This wall carries the wheels and three side gears on the near side of a tracked pool cleaner, under water, at 50,000 a year. Taking the front axle as zero along the robot, the floor as zero height and the wall's inner face as zero outward, the axles are at 0 and 261 mm, 44 and 48.4 mm high, with wheel bushes whose bore narrows outward from 16.35 to 16 mm and 100 N of track pull 29 mm outward; an 8 mm shaft turns through the front one. Fixed 8 mm gear pins stand at 69.7, 128.4 and 187 mm, 50.7, 44.7 and 51 mm high, with the gears starting 22.5 mm outward, while the floor frame takes screws at 68, 174 and 250 mm, 16.2 mm high, and a sprung pawl with a 7 mm heel, 8.4 mm behind and 31.5 mm above the front axle, pushes with up to 140 N. A gear plate holds the pins' outer ends; it is screwed on 34 mm outward, at 99 and 161 mm, both 78 mm high, at 97 mm, 17 mm high, and at 159 mm, 16 mm high. The end cover takes a screw at -5 mm, 103 mm high, and has a 4 mm peg at 38 mm, 85 mm high; the motor hood takes screws at 194 mm, 100 mm high, and at 243 mm, 98.5 mm high. The top shell catches on two ledges outside, at 3 to 30 mm, 103 mm high, and at 201 to 236 mm, 105 mm high. The rear wheel's cap has an 8.4 mm bore, and a washer and a 3.5 mm screw, 38 mm outward, keep the wheel on.

So many bosses on one plate call for a moulding. I choose ABS for stiffness and make the plate 3 mm thick.

Hollow stubs, 16 mm across, carry the wheel bushes. They widen to 18.6 mm at the foot. At the step, 9 mm outward, the track's 100 N acts on a 20 mm lever: 2 N m, or about 6 MPa. The plate would twist long before the stub broke, so rows of ribs on both faces tie the stubs to the gear bosses; the inner ones are 13 mm deep.

The front stub is bored through and seats a flanged bush for the turning shaft. The rear stub ends in an 8 mm spigot, which passes through the wheel's cap and has a pilot hole for the screw. Gear pins push by hand into seats 8.25 mm wide and 9.5 mm deep, with a floor behind them so that they cannot work inward. The pawl's heel sits in a moulded socket, whose jaws limit its swing, beside a pocket for its spring. All these features run across the wall, so the mould opens that way without slides.

The part in build123d (millimetres):

```python
"""Side wall, drawn as seen from outside: x along the robot, y up from the floor, z outward from the robot's centre plane.
The front axle lies at x = -130 and the wall's inner face at z = 94.
With side = FAR the program makes the opposite wall, which holds the gearbox and the cable; those features are not in this part."""

import math
from build123d import *

WALL = 2.5
DRAFT = 1.0
SEAT_DRAFT = 0.55
SHUT_OFF = 3
CORNER = 1.2
THIN_CORNER = 1
PLAY = 0.2
NEAR, FAR = -1, 1
PILOT, CLEAR, BOSS = 2.8, 3.9, 7.0
MODULE = 2
GEAR_FACE = 10.5
FRONT_TEETH, OUTER_TEETH, MIDDLE_TEETH, REAR_TEETH = 40, 30, 29, 44
BOX_MODULE, BOX_FACE, PINION_TEETH, BOX_TEETH = 1.5, 14, 19, 27
FRONT_R, REAR_R = 1.1 * FRONT_TEETH, 1.1 * REAR_TEETH
FRONT, REAR = (-130, FRONT_R), (131, REAR_R)
FRONT_GEAR_RISE, REAR_GEAR_RISE = 5.5, 2  # the gears pass under the track's teeth
SHAFT, HUB, HUB_PROUD = 8, 13, 0.25
HUB_LENGTH, BOX_HUB_LENGTH = GEAR_FACE + 2 * HUB_PROUD, BOX_FACE + 2 * HUB_PROUD
SHAFT_BUSH, SHAFT_BUSH_LENGTH, SHAFT_BUSH_FLANGE, SHAFT_BUSH_RIM = 10, 7.5, 15, 1  # ISO 3547, flanged
SHAFT_BUSH_SEAT = SHAFT_BUSH_LENGTH - SHAFT_BUSH_RIM + 0.3
PAWL_LENGTH = 14
PAWL_BLADE = 3.2
PAWL_HEEL = 7
PAWL_HEIGHT = 6.4
PAWL_LIFT = 16
HOLD_RATCHET = (41.2, 32.6, 24)
HOLD_PAWL_TURN = 75
SPRING = 4
SPRING_FITTED = 8
SPRING_X = 8
BAY = 94
SIDE_OUT = BAY + 3
RIM_Y = 102
TEETH_Y = 116
GEAR_SEAT_Y = 116.5
PLATE_Y = GEAR_SEAT_Y + HUB_LENGTH + 0.5
PLATE_OUT = PLATE_Y + 3
STUB = 16
STUB_END = 121.7
AXLE_END = 132
STUB_FOOT = 18.6
STUB_CORE = 10.8
STUB_SEAT = 103
STUB_RIBS = (21, 27)
GEAR_PIN_LENGTH, IDLER_PIN_LENGTH, PIN_SEAT = 24, 32, SHAFT + 0.25  # ISO 2338, pushed in by hand between two blind seats
GEAR_PIN_Y = PLATE_OUT - GEAR_PIN_LENGTH
BOX_Y = BAY - SHAFT_BUSH_RIM - BOX_HUB_LENGTH - 0.5
HOLD_PAWL_Y = TEETH_Y - WALL - PAWL_HEIGHT - 0.5
FLOOR_SCREWS = [(x, 16.2) for x in (-62, 44, 120)]
COVER_SCREW, COVER_PEG = (-135, 103), (-92, 85)
HOOD_SCREWS = [(64, 100), (113, 98.5)]  # above the wheels and plates, so that the hood comes off by itself
PEG, PEG_SLOT = 4, 1
WALL_SCREWS = [*FLOOR_SCREWS, COVER_SCREW, *HOOD_SCREWS]
SIDE_TOP = 96
POSTS = [(-31, 78), (31, 78), (-33, 17), (29, 16)]
BEAM_Y, BEAM_FRONT, BEAM_REAR, FRONT_BEAMS, REAR_BEAMS = 81, -146, 160, [(27, -74), (37, -74), (51, -80), (62, -82)], (39, 51, 58)  # ribs that carry the stubs: height and end
OUTPUT_Y = 69.5
IDLER_PIN_END = OUTPUT_Y + WALL + IDLER_PIN_LENGTH
CABLE = 11
CABLE_Y, CABLE_Z, HOOK_X, TIE_X, TIE_WIDTH = 73, 82.5, -14, 27, 4


def slope(degrees=DRAFT):
    return math.tan(math.radians(degrees))


def polar(radius, degrees, centre=(0, 0)):
    return centre[0] + radius * math.cos(math.radians(degrees)), centre[1] + radius * math.sin(math.radians(degrees))


def bearing(a, b):
    return math.degrees(math.atan2(b[1] - a[1], b[0] - a[0]))


def between(a, ra, b, rb, way):
    """Centre of the gear that meshes with those at a and b; way 1 lies above their line, -1 below."""
    span = math.dist(a, b)
    return polar(ra, bearing(a, b) + way * math.degrees(math.acos((ra * ra + span * span - rb * rb) / (2 * ra * span))), a)


FRONT_GEAR = polar(MODULE * (FRONT_TEETH + OUTER_TEETH) / 2, FRONT_GEAR_RISE, FRONT)
REAR_GEAR = polar(MODULE * (REAR_TEETH + OUTER_TEETH) / 2, 180 - REAR_GEAR_RISE, REAR)
MIDDLE_SPAN = MODULE * (OUTER_TEETH + MIDDLE_TEETH) / 2
MIDDLE_GEAR = between(FRONT_GEAR, MIDDLE_SPAN, REAR_GEAR, MIDDLE_SPAN, -1)
IDLER = between(REAR_GEAR, BOX_MODULE * BOX_TEETH, REAR, BOX_MODULE * (BOX_TEETH + PINION_TEETH) / 2, 1)
GEAR_CENTRES = [FRONT_GEAR, MIDDLE_GEAR, REAR_GEAR]
BOX_ROOM = BOX_MODULE * (BOX_TEETH + 2) / 2 + 1.5
BOX_SCREWS = [polar(BOX_ROOM + 4, a, c) for c, angles in ((REAR_GEAR, (135, 225)), (REAR, (45, -25))) for a in angles]
BOX_PEGS = [polar(BOX_ROOM + 4, 90, REAR_GEAR), polar(BOX_ROOM + 4, 270, REAR)]
STANDING = (Align.CENTER, Align.CENTER, Align.MIN)


def outline(corners, plane=Plane.XY):
    """A closed outline through corners (u, v) or (u, v, radius)."""
    with BuildSketch() as sketch:
        Polygon(*[c[:2] for c in corners], align=None)
        for u, v, radius in (c for c in corners if len(c) > 2 and c[2] > 0):
            fillet(sketch.vertices().sort_by_distance((u, v, 0))[0], radius)
    return plane * sketch.sketch


def post(places, d, z0, z1, draft=SEAT_DRAFT, mode=Mode.ADD):
    """Round bosses or cored holes, d across at z0 and tapering toward z1."""
    height = abs(z1 - z0)
    with Locations(*[Location((x, y, z0), (0 if z1 > z0 else 180, 0, 0)) for x, y in places]):
        if draft:
            Cone(d / 2, d / 2 - height * slope(draft), height, align=STANDING, mode=mode)
        else:
            Cylinder(d / 2, height, align=STANDING, mode=mode)


def hole(places, d, z0, z1, draft=0.0):
    post(places, d, z0, z1, draft, Mode.SUBTRACT)


def cored(places, d, z0, z1):
    """Holes with the least draft, d across at z0."""
    hole(places, d, z0, z1, SEAT_DRAFT)


def lead_in(places, d, z, way, size=0.5):
    """Chamfers the mouths, at z, of holes that run that way (1 or -1)."""
    with Locations(*[Location((x, y, z), (0 if way > 0 else 180, 0, 0)) for x, y in places]):
        Cone(d / 2 + size, d / 2 - 0.1, size + 0.1, align=STANDING, mode=Mode.SUBTRACT)


def pad(sketch, z0, z1, draft=DRAFT, mode=Mode.ADD):
    """The sketch drawn from z0 to z1, tapering toward z1."""
    for face in sketch.faces():
        prism = Solid.extrude(Pos(0, 0, z0) * face, (0, 0, z1 - z0))
        if draft:
            flanks = [f for f in prism.faces() if abs(f.normal_at().Z) < 0.5]
            prism = prism.draft(flanks, Plane((0, 0, z0), z_dir=(0, 0, z1 - z0)), draft)
        add(prism, mode=mode)


def rib(a, b, z0, z1, root=1.6, draft=0.6):
    """A straight rib from a to b."""
    ends = [polar(root / 2, bearing(a, b) + turn, p) for p, turn in ((a, 90), (a, -90), (b, -90), (b, 90))]
    pad(outline(ends), z0, z1, draft)


def round_root(z, radius=CORNER):
    """Rounds the corner in which the last feature meets the face at z."""
    fillet([e for e in edges(Select.LAST) if all(abs((e @ t).Z - z) < 0.001 for t in (0, 0.5, 1))], radius)


def box_outline(centre, width, length, radius=0.0):
    x, y = centre
    return outline([(x + i * width / 2, y + j * length / 2, radius) for i, j in ((-1, -1), (1, -1), (1, 1), (-1, 1))])


def oval(centre, length, width, turn=0.0):
    with BuildSketch() as sketch:
        with Locations(centre):
            SlotOverall(length, width, rotation=turn)
    return sketch.sketch


def sector(r0, r1, a0, a1, centre=(0, 0)):
    with BuildSketch() as sketch:
        with BuildLine():
            inner, outer = (ThreePointArc(*[polar(r, a, centre) for a in (a0, (a0 + a1) / 2, a1)]) for r in (r0, r1))
            Line(inner @ 0, outer @ 0)
            Line(inner @ 1, outer @ 1)
        make_face()
    return sketch.sketch


PAWL_TIP = (PAWL_LENGTH, -PAWL_BLADE / 2)
SPRING_SEAT = PAWL_BLADE / 2 + SPRING_FITTED


def pawl_place(ratchet, turn=0.0):
    """A pawl inside that ratchet, its heel at the angle turn and its tip in a tooth's root. It points the way the wheel turns when the robot runs ahead."""
    root, heel, _ = ratchet
    pivot = polar(heel, turn)
    tip = between((0, 0), root, pivot, math.hypot(*PAWL_TIP), 1)
    return Location((*pivot, 0), (0, 0, bearing(pivot, tip) - bearing((0, 0), PAWL_TIP)))


def pawl_room():
    """The mouth of a pawl's socket: its jaws stop the blade just past either end of its swing."""
    half = PAWL_BLADE / 2 + 0.1
    return outline([(0, -half), (PAWL_LENGTH + 4, -half - 0.6), polar(PAWL_LENGTH + 4, PAWL_LIFT, (0, half)), (0, half)])


def spring_pocket():
    """It opens toward the pawl's heel, the way that the spring leans as the pawl lifts."""
    half = SPRING / 2 + 0.3
    return outline([(SPRING_X - half - 1.2, PAWL_BLADE / 2), (SPRING_X + half, PAWL_BLADE / 2), (SPRING_X + half, SPRING_SEAT), (SPRING_X - half, SPRING_SEAT)])


def spring_block():
    return box_outline((SPRING_X - 0.2, SPRING_SEAT - 0.5), SPRING + 4.8, 5, 0.6)


def hook_core():
    """The steel that forms the cable hook's hollow side; it passes through a window in the gearbox wall, and its top and sides lean where they shut on the other half"""
    tip, low, high, half = CABLE_Y - CABLE / 2 - 3, CABLE_Z - CABLE / 2 - 1, CABLE_Z + CABLE / 2 + 1, 2.1
    with BuildPart() as part:
        for y in (tip, SIDE_OUT):
            lean, fall = (y - tip) * slope(SHUT_OFF), (y - tip) * slope()
            with BuildSketch(Plane.XY.offset(y)):
                with Locations((HOOK_X, low - fall)):
                    Rectangle(2 * (half + lean), high - low + lean + fall, align=(Align.CENTER, Align.MIN))
        loft(ruled=True)
    return part.part


def cable_arms():
    """On the gearbox wall: a hook in which the cable lies, and a fork that holds it down and stops its tie."""
    seat, tip, fork = CABLE_Z - CABLE / 2 - 1.2, CABLE_Y - CABLE / 2 - 3, TIE_X - TIE_WIDTH / 2 - 1.8
    with BuildPart() as part:
        rib((HOOK_X - 5, seat), (HOOK_X + 5, seat), BAY, tip, 2.4)
        rib((HOOK_X, seat - 11), (HOOK_X, seat), BAY, tip, 2.4)
        add(hook_core(), mode=Mode.SUBTRACT)
        pad(box_outline((HOOK_X, CABLE_Z - 0.9), 3, CABLE + 1), tip, CABLE_Y - 3.5)
        rib((fork, CABLE_Z - 10), (fork, CABLE_Z + 10), BAY, CABLE_Y - 0.5, 2.4)
        rib((fork, CABLE_Z), (TIE_X + 5, CABLE_Z), BAY, CABLE_Y + CABLE / 2 + 2, 2.4)
        with Locations((0, CABLE_Z, CABLE_Y)):
            Cylinder(CABLE / 2 + 0.05, 4 * TIE_X, rotation=(0, 90, 0), mode=Mode.SUBTRACT)
    return part.part


HOLD_PAWL = Pos(*FRONT) * pawl_place(HOLD_RATCHET, HOLD_PAWL_TURN)
HOLD_PAWL_AT = tuple(HOLD_PAWL.position)[:2]


def pawl_post():
    """Socket of the holding pawl and pocket of its spring, drawn about the pawl's heel.."""
    floor, top = HOLD_PAWL_Y - 0.1, HOLD_PAWL_Y + PAWL_HEIGHT
    with BuildPart() as part:
        post([(0, 0)], PAWL_HEEL + 4.2, SIDE_OUT, top)
        pad(spring_block(), SIDE_OUT, top, SEAT_DRAFT)
        pad(spring_pocket(), top, SIDE_OUT, SEAT_DRAFT, Mode.SUBTRACT)
        rib((SPRING_X, SPRING_SEAT), (SPRING_X, PAWL_BLADE / 2 + 4), SIDE_OUT, HOLD_PAWL_Y + (PAWL_HEIGHT - SPRING) / 2 - 0.2, 1.8)
        hole([(0, 0)], PAWL_HEEL + 0.35, top, floor, SEAT_DRAFT)
        pad(pawl_room(), top, floor, SEAT_DRAFT, Mode.SUBTRACT)
    return part.part


def side_outline():
    tail = REAR_R + 1.6
    with BuildSketch() as sketch:
        add(outline([(-159, 103, 2), (-158, 96, 2), (-142, 91, 6), (-142, 72, 10), (-156, 54, 15), (-153, 26, 15), (-120, 10, 20), (REAR[0], 10), (REAR[0], REAR[1] + tail - 0.5), (126, 99.5, 20),
                     (107, 108.5, 15), (68, 108.5, 15), (46, SIDE_TOP, 25), (-55, SIDE_TOP, 80), (-108, 110.5, 30), (-130, 110.5, 60)]))
        with Locations(REAR):
            Circle(tail)
        add(box_outline((REAR[0], 0), 200, 20), mode=Mode.SUBTRACT)
    return sketch.sketch


def box_plan(reach):
    """Outline at that distance round the gearbox's three shafts."""
    with BuildSketch() as sketch:
        add(outline([REAR_GEAR, REAR, IDLER]))
        offset(amount=reach)
    return sketch.sketch


def pinned_gears(side):
    return GEAR_CENTRES if side == NEAR else GEAR_CENTRES[:2]


def wall_bushes(side):
    """Centre, and the face on which the flange lies, of each shaft bush that goes in from outside."""
    return [(FRONT, STUB_END - SHAFT_BUSH_RIM)] + [(REAR_GEAR, GEAR_SEAT_Y - SHAFT_BUSH_RIM)] * (side == FAR)


side = NEAR

with BuildPart() as part:
    pad(side_outline(), BAY, SIDE_OUT, 0)
    # wheel stubs and the guards round them
    post([FRONT, REAR], STUB_FOOT, SIDE_OUT, STUB_SEAT)
    post([FRONT], STUB, STUB_SEAT, STUB_END - SHAFT_BUSH_RIM)
    post([REAR], STUB, STUB_SEAT, STUB_END)
    for centre, reach in zip((FRONT, REAR), STUB_RIBS):
        for turn in (45, 90, 135):
            rib(polar(reach, turn, centre), polar(-reach, turn, centre), SIDE_OUT, STUB_SEAT - 0.5, 2)
    post([REAR], SHAFT + 0.1, STUB_END, AXLE_END)
    pad(sector(REAR_R - 1, REAR_R + 1.1, -45, 200, REAR), SIDE_OUT, RIM_Y - 1, 2)
    pad(sector(FRONT_R - 2, FRONT_R + 0.1, -40, 100, FRONT), SIDE_OUT, RIM_Y - 1, 2)
    # ribs on both faces carry the track's pull from the stubs to the gear bosses
    for z, end in FRONT_BEAMS:
        rib((BEAM_FRONT, z), (end, z), BAY, BEAM_Y, 2.2)
        rib((BEAM_FRONT, z), (FRONT_GEAR[0], z), SIDE_OUT, RIM_Y - 0.8, 2.1)
        rib((FRONT[0] + math.sqrt((FRONT_R + 1.5) ** 2 - (z - FRONT[1]) ** 2), z), (FRONT_GEAR[0], z), SIDE_OUT, GEAR_SEAT_Y - 4, 2.2)
    low, high = FRONT_BEAMS[0][0], FRONT_BEAMS[-1][0]
    rib((FRONT_GEAR[0], low - 1.5), (FRONT_GEAR[0], FRONT_GEAR[1]), SIDE_OUT, GEAR_SEAT_Y - 3, 2.1)
    for way in (-1, 1):
        rib((FRONT[0] + way * 8, low), (FRONT[0] + way * 8, high), BAY, BEAM_Y + 0.5, 2.2)
    for z in REAR_BEAMS:
        rib((REAR_GEAR[0], z), (BEAM_REAR, z), SIDE_OUT, RIM_Y - 0.8, 2.1)
        rib((REAR_GEAR[0], z), (REAR[0] - math.sqrt((REAR_R + 1.5) ** 2 - (z - REAR[1]) ** 2), z), SIDE_OUT, GEAR_SEAT_Y - 4, 2.2)
    if side == NEAR:
        for z in REAR_BEAMS[::2]:
            rib((REAR_GEAR[0] - 16, z), (BEAM_REAR, z), BAY, BEAM_Y, 2.2)
        rib((REAR_GEAR[0] + 8, REAR_BEAMS[1]), (REAR[0] - 8, REAR_BEAMS[1]), BAY, BEAM_Y + 1, 2.2)
        for way in (-1, 1):
            rib((REAR[0] + way * 8, REAR_BEAMS[0]), (REAR[0] + way * 8, REAR_BEAMS[-1]), BAY, BEAM_Y + 0.5, 2.2)
        add(HOLD_PAWL * pawl_post())
        hole([HOLD_PAWL_AT], PAWL_HEEL - 0.4, BAY, HOLD_PAWL_Y - WALL, 1)
    # gear bosses with their fins
    post(pinned_gears(side), HUB + 0.6, SIDE_OUT, GEAR_SEAT_Y)
    for centre in GEAR_CENTRES:
        for turn in (0, 90):
            rib(polar(19, turn, centre), polar(-19, turn, centre), SIDE_OUT, GEAR_SEAT_Y - 1.5, 2)
    # posts for the gear plate, the upper two with wings
    post(POSTS, 9.2, SIDE_OUT, PLATE_Y, 0.8)
    for x, z in POSTS[:2]:
        loft([Pos(0, 0, y) * box_outline((x, z - 1), span, thick) for y, span, thick in ((SIDE_OUT, 26, 2), (GEAR_SEAT_Y - 1, 18, 1.5))])
    # ledges on which the top shell catches
    rib((-127, 103), (-100, 103), SIDE_OUT, SIDE_OUT + 7, 2.4)
    rib((71, 105), (106, 105), SIDE_OUT, SIDE_OUT + 6, 2.4)
    if side == FAR:
        # gearbox
        slotted_peg, round_peg = BOX_PEGS
        with BuildPart(mode=Mode.PRIVATE) as rim:
            pad(box_plan(BOX_ROOM + 2.4), BAY, BOX_Y, SEAT_DRAFT)
            post([*BOX_SCREWS, round_peg], BOSS + 0.2, BAY, BOX_Y)
            pad(oval(slotted_peg, BOSS + 0.2 + PEG_SLOT, BOSS + 0.2, bearing(*BOX_PEGS)), BAY, BOX_Y, SEAT_DRAFT)
            pad(box_plan(BOX_ROOM + 0.2), BOX_Y, BAY, SEAT_DRAFT, Mode.SUBTRACT)
        add(rim.part)
        round_root(BAY)
        cored(BOX_SCREWS, PILOT, BOX_Y, BAY)
        # the peg by the input shaft places the back plate; the other only clocks it, in a slot that points at the first
        cored([round_peg], PEG + 0.1, BOX_Y, BAY)
        pad(oval(slotted_peg, PEG + 0.1 + PEG_SLOT, PEG + 0.1, bearing(*BOX_PEGS)), BOX_Y, BAY, SEAT_DRAFT, Mode.SUBTRACT)
        post([IDLER, REAR_GEAR], SHAFT_BUSH_FLANGE, BAY, BAY - SHAFT_BUSH_RIM)
        post([REAR_GEAR], STUB + 0.4, SIDE_OUT, GEAR_SEAT_Y - SHAFT_BUSH_RIM)
        post([IDLER], HUB + 0.2, SIDE_OUT, IDLER_PIN_END + WALL)
        cored([IDLER], PIN_SEAT, BAY - SHAFT_BUSH_RIM, IDLER_PIN_END)
        lead_in([IDLER], PIN_SEAT, BAY - SHAFT_BUSH_RIM, 1)
        hole([REAR], SHAFT_BUSH, BAY, BAY + SHAFT_BUSH_SEAT)
        lead_in([REAR], SHAFT_BUSH, BAY, 1)
        add(hook_core(), mode=Mode.SUBTRACT)
        add(cable_arms())
        fillet([e for e in edges(Select.LAST).filter_by(Plane.XY) if abs(e.center().Z - BAY) < 0.001 and (e.center().X > 0 or e.center().Y < CABLE_Z - CABLE / 2 - 2)], THIN_CORNER)
    # seats of the bushes, with no draft, and of the pins
    for centre, end in wall_bushes(side):
        hole([centre], SHAFT_BUSH, end, end - SHAFT_BUSH_SEAT)
        lead_in([centre], SHAFT_BUSH, end, -1)
        cored([centre], STUB_CORE, BAY - SHAFT_BUSH_RIM, end - SHAFT_BUSH_SEAT)
    cored(pinned_gears(side), PIN_SEAT, GEAR_SEAT_Y, GEAR_PIN_Y)
    lead_in(pinned_gears(side), PIN_SEAT, GEAR_SEAT_Y, -1)
    hole(pinned_gears(side), SHAFT + 0.6, BAY, GEAR_PIN_Y - 2, 1)
    cored([REAR], STUB_CORE if side == NEAR else SHAFT_BUSH - 0.2, BAY, STUB_END - WALL)
    cored([REAR], PILOT, AXLE_END, STUB_END - WALL)
    hole(POSTS, 4.6, BAY, PLATE_Y - 11.5, 0.6)
    cored(POSTS, PILOT, PLATE_Y, PLATE_Y - 11.5)
    hole(WALL_SCREWS, CLEAR, BAY, SIDE_OUT)
    hole([COVER_PEG], PEG + PLAY, BAY, SIDE_OUT)
    if side == FAR:
        mirror(about=Plane.XY, mode=Mode.REPLACE)

result = part.part
```
